Between a hanging robot's shoulder reducer and its arm sits a link that turns with both. Datum: the arm's top face, z upward on the joint's axis.

Below:
- The arm has a Ø50 bore, 10 mm deep, and takes six M6 screws from inside, evenly spaced on a 72 mm circle. One 4 mm dowel, 36 mm from the axis and midway between two of the screws, fixes the angle.

Above:
- The reducer's output face, Ø110, lies at z = 56, with a pilot Ø88 that stands 3 mm down from it. Twelve M4 screws come down through it on a 102 mm circle, and reach 10 mm below the face.

Around and through:
- A fixed cover leaves Ø100 free from z = 41 to 43.5, and Ø113 above.
- A cable harness 24 mm thick passes along the axis and twists; no sharp edges.

Loads: 127 N m of torque and 235 N m of tilt, reversing. Stiffness counts. 800 a year.

Every face is round about one axis, so I turn the neck from 6061-T6 bar, drill and tap it from both ends, and anodise it.

It is a cup. The Ø88 bore that fits the reducer's pilot runs on down to a web 14 mm thick. Outside it is Ø97, which passes the cover's opening with 1.5 mm all round. The wall of 4.5 mm has a section modulus of 28,900 mm³, so 235 N m gives only 8 MPa: the large diameter makes it stiff at little weight.

The top flange is Ø110 and 10 mm thick, the full reach of the M4 screws. The web takes six M6 threads. Tilt adds 2 × 235 / (6 × 0.036) = 2.2 kN to the most loaded screw, well below its preload. A spigot, 4 mm high, centres the neck in the arm.

The harness passes a Ø32 hole in the web, chamfered by 1 mm at both ends.

The model, in FreeCAD:

```python
"""Neck."""

import math
import FreeCAD as App
import Part
from FreeCAD import Vector

Z_ARM = 344  # underside of the first arm
Z_PLATE = 491  # underside of the mounting plate
FIT, PRESS = 0.04, 0.02  # a pilot is so much under its bore, and a pressed seat under its part
LEAD_IN = 0.5
DOWEL_D = 4
DOWEL_DEPTH = 6
UP = Vector(0, 0, 1)


def polar(radius, angle):
    return (radius * math.cos(math.radians(angle)), radius * math.sin(math.radians(angle)))


def bolt_circle(diameter, count, start=0):
    return [polar(diameter / 2, start + 360 * k / count) for k in range(count)]


SHOULDER_OUTER, SHOULDER_RING, SHOULDER_OUT_PILOT = 110, 25, 88
SHOULDER_FLANGE_CIRCLE = 102
REDUCER_SCREWS = 12
SPLINE_H = 6
SHOULDER_DEPTH = SPLINE_H + SHOULDER_RING
SHOULDER_FLANGE_SCREWS = bolt_circle(SHOULDER_FLANGE_CIRCLE, REDUCER_SCREWS, 15)
NECK_HOLE = 32
ARM_H = 60
NECK_D, NECK_FLANGE_T = 97, 10
NECK_WEB, NECK_SPIGOT, NECK_SPIGOT_H, NECK_SCREWS, NECK_DOWEL = 14, 50, 4, bolt_circle(72, 6, 30), (36, 0)
Z_ROOF = Z_ARM + ARM_H
NECK_H = Z_PLATE - SHOULDER_DEPTH - Z_ROOF


def revolved(section):
    """The solid of this half section, given as (radius, height)."""
    points = [Vector(r, 0, z) for r, z in section]
    face = Part.Face(Part.makePolygon(points + points[:1]))
    return face.revolve(Vector(0, 0, 0), UP, 360)


def drilled(spots, level, d, depth):
    return [Part.makeCylinder(d / 2, depth, Vector(x, y, level - depth)) for x, y in spots]


def point(d):
    return d / 2 / math.tan(math.radians(70))


def dowelled(spots, level, depth, d=DOWEL_D - PRESS):
    """Blind reamed holes, up from an underside."""
    r, core, deep = d / 2, DOWEL_D - 0.2, depth + 0.7
    cutter = revolved([(0, 0), (r, 0), (r, depth), (core / 2, depth), (core / 2, deep), (0, deep + point(core))])
    return [cutter.translated(Vector(x, y, level)) for x, y in spots]


def neck_section():
    spigot, bore, hole, flange, c = (NECK_SPIGOT - FIT) / 2, SHOULDER_OUT_PILOT / 2, NECK_HOLE / 2, SHOULDER_OUTER / 2, LEAD_IN
    outside = [(spigot - c, -NECK_SPIGOT_H), (spigot, c - NECK_SPIGOT_H), (spigot, 0), (NECK_D / 2, 0), (NECK_D / 2, NECK_H - NECK_FLANGE_T), (flange, NECK_H - NECK_FLANGE_T), (flange, NECK_H)]
    inside = [(bore + c, NECK_H), (bore, NECK_H - c), (bore, NECK_WEB), (hole + 1, NECK_WEB), (hole, NECK_WEB - 1), (hole, 1 - NECK_SPIGOT_H), (hole + 1, -NECK_SPIGOT_H)]
    return outside + inside


neck = revolved(neck_section())
neck = neck.cut(drilled(SHOULDER_FLANGE_SCREWS, NECK_H, 4, NECK_FLANGE_T))
neck = neck.cut(drilled(NECK_SCREWS, NECK_WEB, 6, NECK_WEB))
neck = neck.cut(dowelled([NECK_DOWEL], 0, DOWEL_DEPTH))

result = neck
Part.show(result)
```
